Insulation is needed between the coils and the iron in the slots of a motor on a 720 V link. The winding reaches about 133 °C.

Each slot, measured from the shaft's axis, has a flat floor at 50.5, 16.2 wide, with 0.6 corner radii. Its straight sides close in to 9 wide at 37. There two tooth tips leave a mouth 3 wide. The core is 65 long, and the coil formers leave 3.3 free beyond each end of it.

- Coils are wound through the mouth by a needle, so the mouth must stay open.
- After winding, a flat closing strip 8 wide slides in lengthwise along the tooth tips. The insulation must lie between it and the iron.
- Take as little of the slot as possible.
- 144,000 a year.

Thin sheet takes the least room, and aramid paper stands 133 °C with margin. At 0.3 mm it is stiff enough to keep a crease. Blanks are cut from the roll on a steel-rule die and creased hot over a form.

The section follows the slot: floor, two sides, and a lip folded in over each tooth tip. The lips stop 3.2 mm apart, so each edge stays 0.1 mm back from the 3 mm mouth and the needle does not catch it. The 8 mm closing strip then covers 2.4 mm of each lip, which lengthens the path from coil to iron.

Folds have a 0.3 mm inside radius. With the paper's thickness that makes 0.6 mm outside, the same as the slot's corners.

It is 71 mm long. The 3 mm beyond each end of the core keeps the wire off the sharp sheet edge, and just fits the 3.3 mm that the formers leave.

The part in CadQuery (millimetres):

```python
"""Slot liner."""

import math
import cadquery as cq

STACK_LENGTH = 65
SLOTS = 12
TOOTH_WIDE = 10.5
SLOT_FROM = 37
SLOT_TO = 50.5
HALF_PITCH = 180 / SLOTS
LINER = 0.3
LINER_BEND_R = 0.3
LINER_GAP = 3.2
LINER_OVERHANG = 3
LINER_LENGTH = STACK_LENGTH + 2 * LINER_OVERHANG


def lean(length, degrees):
    return length * math.tan(math.radians(degrees))


def slot_half(depth, lining=0):
    """Half the width of a slot, so far from the axis."""
    return lean(depth, HALF_PITCH) - (TOOTH_WIDE / 2 + lining) / math.cos(math.radians(HALF_PITCH))


def liner_face(lining):
    """Half of the liner's outer (0) or inner face, from its lip to the slot's floor."""
    lip, floor = SLOT_FROM + lining, SLOT_TO - lining
    return [(lip, LINER_GAP / 2), (lip, slot_half(lip, lining)), (floor, slot_half(floor, lining))]


outer, inner = (side + [(x, -y) for x, y in side[::-1]] for side in (liner_face(0), liner_face(LINER)))
liner = cq.Workplane("XY").polyline(outer + inner[::-1]).close().extrude(LINER_LENGTH)
for face, radius in ((inner, LINER_BEND_R), (outer, LINER_BEND_R + LINER)):
    folds = [
        liner.edges("|Z").edges(cq.selectors.NearestToPointSelector((x, y, LINER_LENGTH / 2))).val()
        for x, y in face[1:-1]
    ]
    liner = liner.newObject(folds).fillet(radius)

result = liner
```
